- Handle of a drive tray: closing must draw the tray into its bay against 45 N, opening must push it out, 3 mm or more each way, with 25 N by hand.
- x from the tray's middle, y from its front wall's rear face, z from mid-height; sizes with the tray home.
- Pin 2.5 across at x −32.5, y 9, between lugs at z ±4.6.
- Bay wall x −37.2 to −39.2, front edge y 12.2. Its opening takes 4 high and has its front edge at y 8.2.
- Bezel front y 12, 16 high, left corner rounded 4.5. Its hollow is 11.4 high; three pillars in it, 1.2 wide at x −13.9, 0.8 and 15.4, have slots 4.6 high down to y 5.8 for the lever. A bar with its side at x −31, up to y 5.2, stops the opening at 45°.
- A latch edge at x 16.5, y 12.1 withdraws 2.5.
- A torsion spring, 5.1 mean diameter, sits round the pivot.
- In front of the bay, the next column's parts start at x −42.4; front limit y 20.2.
- Air must pass; V-0.
- 200,000 a year.

Toe, heel, spine and hook lie in one plane, at most 4 mm high. The material is PA6-GF30 V-0, injection moulded and gated at the toe's tip to keep weld lines away from it.

- The toe reaches 6.7 mm from the pin and draws the tray in 3.9 mm. The hand, 48.6 mm out, needs at most 9 N before friction.
- As the toe enters it carries 64 N, about 25 MPa in its throat, which has 1.2 mm radii.
- The heel laps the bay's edge by 0.8 mm shut and 2.0 open, and pushes the tray out 4.0 mm.
- A flat on the toe's back meets the bar squarely at 45°.
- The wing beside the pivot is hollowed behind. Without that it would strike the bezel's corner as it swings.
- Six windows, about 13.6 × 5.1 mm, pass air on both sides of the 1.2 mm spine.
- The hook reaches 1.7 mm under the latch edge, with a ramp to push it aside.

CAD program (FreeCAD, mm):

```python
"""Lever. Shutting, its toe draws the tray into the bay; opening, its heel pushes the tray out."""

import FreeCAD as App
import Part
from FreeCAD import Vector
from math import atan2, cos, degrees, hypot, radians, sin, tan

DRAFT = 0.6
RIB = 1.2
PLAY = 0.25
FILLET = 0.6
BEZEL_FRONT = 12
ROOM_Z = 5.7
STOP_X, STOP_Y = (-31, -28), 5.2
PIVOT = (-32.5, 9)  # well forward, so that the open lever's wing stays clear of the next bay
PIN_EYE = 2.7
LUG_Z = 4.7
LEVER_Z, LEVER_FRONT, LEVER_TIP, BEVEL = 7.5, 15.3, 16.1, 1
WING_X, WING_FRONT, WING_BACK, FLARE_X, SCALLOP_X, SCALLOP_TOP = -35, 18.5, 14.4, -19, -28.5, (-31.5, 14.6)
SWING = 45  # the toe is inside the bay's wall from 36 degrees on
HUB_R, HUB_Z, PAD_X = 2.2, LUG_Z - PLAY, -30.2
TOE_R, TOE_Z, TOE_ANGLE, TOE_TIP = 6.7, 2, 190, 1.3  # the angle of its bearing face and the land at its tip
TOE_FLAT_Y = (2.6, STOP_Y + PLAY)  # the flat on its back, as it lies with the lever open
HEEL_X, HEEL_Y, THROAT_X, THROAT_R = -38, 13, -36, 1.2
SPINE_T, SPINE_Y = 1.2, STOP_Y + PLAY  # the spine is deepest at its root, where the lever bends most
AIRWAYS, AIRWAY_X, MULLION = 3, (STOP_X[1], LEVER_TIP - RIB), 1  # three windows on each side of the spine, and the webs between them
AIRWAY_PITCH = (AIRWAY_X[1] - AIRWAY_X[0] + MULLION) / AIRWAYS
HOOK_X, HOOK_Y, LAND = 18.2, (8.2, 11.7), 0.5
TWIST_WIRE = 0.45
TWIST_R = 2.55


def polygon(points):
    vectors = [Vector(x, y, 0) for x, y in points]
    return Part.makePolygon(vectors + vectors[:1])


def drafted(points, height):
    """A prism on a convex outline, that narrows upwards by the draft."""
    base = polygon(points)
    top = base.makeOffset2D(-height * tan(radians(DRAFT))).Wires[0]
    top.translate(Vector(0, 0, height))
    return Part.makeLoft([base, top], True, True)


def rounded(x, y, z, radius):
    """A rectangle with round corners, whose centres lie at +-x, +-y."""
    centres = [(x, y), (-x, y), (-x, -y), (x, -y)]
    arcs = [Part.makeCircle(radius, Vector(cx, cy, z), Vector(0, 0, 1), 90 * k, 90 * k + 90)
            for k, (cx, cy) in enumerate(centres)]
    edges = []
    for arc, following in zip(arcs, arcs[1:] + arcs[:1]):
        edges += [arc, Part.makeLine(arc.valueAt(arc.LastParameter), following.valueAt(following.FirstParameter))]
    return Part.Wire(edges)


def block(xs, ys, zs, draft, radius):
    """A block that runs from ys[0] to ys[1], and narrows that way by the draft."""
    x, z = abs(xs[1] - xs[0]) / 2 - radius, abs(zs[1] - zs[0]) / 2 - radius
    depth = ys[0] - ys[1]
    solid = Part.makeLoft(
        [rounded(x, z, 0, radius), rounded(x, z, depth, radius - depth * tan(radians(draft)))], True, True)
    solid.rotate(Vector(0, 0, 0), Vector(1, 0, 0), 90)
    solid.translate(Vector(sum(xs) / 2, ys[0], sum(zs) / 2))
    return solid


def from_pivot(radius, angle):
    return PIVOT[0] + radius * cos(radians(angle)), PIVOT[1] + radius * sin(radians(angle))


def swung(x, y):
    """A point of the open lever, as it lies with the lever shut."""
    dx, dy = x - PIVOT[0], y - PIVOT[1]
    return from_pivot(hypot(dx, dy), degrees(atan2(dy, dx)) - SWING)


def airways():
    """The lever's windows, in a row on each side of its spine."""
    return [block((x, x + AIRWAY_PITCH - MULLION), (WING_FRONT, STOP_Y), (side * SPINE_T / 2, side * ROOM_Z), DRAFT, FILLET)
            for x in (AIRWAY_X[0] + k * AIRWAY_PITCH for k in range(AIRWAYS)) for side in (-1, 1)]


def uprights(solid, points):
    """The solid's upright edges at these points."""
    return [edge for edge in solid.Edges
            if any(all(hypot(v.X - x, v.Y - y) < 1e-4 for v in edge.Vertexes) for x, y in points)]


bearing = from_pivot(TOE_R, TOE_ANGLE)
tip = bearing[0], bearing[1] - TOE_TIP
throat = [(THROAT_X, HEEL_Y), from_pivot((THROAT_X - PIVOT[0]) / cos(radians(TOE_ANGLE)), TOE_ANGLE)]
stop = [swung(STOP_X[0], y) for y in TOE_FLAT_Y]
inside = LEVER_FRONT - LAND

# face; only its tip lies on the bezel, so that it always shuts far enough to latch
inset = LEVER_Z * tan(radians(DRAFT))
back_slope = PLAY / (LEVER_TIP - SCALLOP_X)
face = drafted([
    (LEVER_TIP, BEZEL_FRONT), (LEVER_TIP, WING_FRONT + 1), (WING_X + LAND + 1, WING_FRONT + 1),
    (WING_X, WING_FRONT - LAND), (WING_X, BEZEL_FRONT + back_slope * (LEVER_TIP - WING_X)),
], LEVER_Z)

# its front runs straight from the tip, then flares out to the wing
flare_dx, flare_dy = FLARE_X - (WING_X + LAND), WING_FRONT - LEVER_FRONT
flare_r = (flare_dx ** 2 + flare_dy ** 2) / (2 * flare_dy)
section = Part.Face(Part.makePolygon([
    Vector(FLARE_X, LEVER_FRONT, 0),
    Vector(FLARE_X, LEVER_FRONT - inset, LEVER_Z),
    Vector(FLARE_X, BEZEL_FRONT - 5, LEVER_Z),
    Vector(FLARE_X, BEZEL_FRONT - 5, 0),
    Vector(FLARE_X, LEVER_FRONT, 0),
]))
straight = section.extrude(Vector(LEVER_TIP - FLARE_X + 1, 0, 0))
flare = section.revolve(Vector(FLARE_X, LEVER_FRONT + flare_r, 0), Vector(0, 0, -1), 30)
face = face.common(straight.fuse(flare))

scallop = Part.Circle(
    Vector(WING_X, WING_BACK, 0), Vector(*SCALLOP_TOP, 0), Vector(SCALLOP_X, BEZEL_FRONT + PLAY, 0))
face = face.cut(Part.makeCone(scallop.Radius, scallop.Radius + inset, LEVER_Z, scallop.Center))

# heel, toe, spine and hook lie in one plane
cam = Part.Face(polygon([
    (HEEL_X, HEEL_Y), *throat, bearing, tip, *stop, (AIRWAY_X[0], SPINE_Y), (LEVER_TIP, HOOK_Y[0]),
    (HOOK_X, HOOK_Y[1] - LAND), (HOOK_X, HOOK_Y[1]), (LEVER_TIP, HOOK_Y[1]), (LEVER_TIP, inside), (FLARE_X, inside),
    (WING_X + LAND, WING_FRONT - BEVEL), (HEEL_X, HEEL_Y + BEVEL),
])).extrude(Vector(0, 0, TOE_Z))
cam = cam.makeFillet(THROAT_R, uprights(cam, throat))
cam = cam.makeFillet(LAND, uprights(cam, [(HEEL_X, HEEL_Y)]))

# the hub is the spring's arbor, and the pad takes its leg
pad_y = PIVOT[1] + TWIST_R + TWIST_WIRE / 2
pad_end = AIRWAY_X[0] + LAND
hub = Part.makeCone(HUB_R, HUB_R - HUB_Z * tan(radians(DRAFT)), HUB_Z, Vector(*PIVOT, 0))
pad = drafted([(PAD_X, pad_y), (pad_end, pad_y), (pad_end, LEVER_FRONT), (PAD_X, LEVER_FRONT)], HUB_Z)

half = face.fuse(cam).fuse(hub).fuse(pad)
lever = half.fuse(half.mirror(Vector(0, 0, 0), Vector(0, 0, 1))).removeSplitter()
lever = lever.cut(Part.makeCylinder(PIN_EYE / 2, 2 * LEVER_Z, Vector(*PIVOT, -LEVER_Z)))
for airway in airways():
    lever = lever.cut(airway)

result = lever.removeSplitter()
Part.show(result)
```
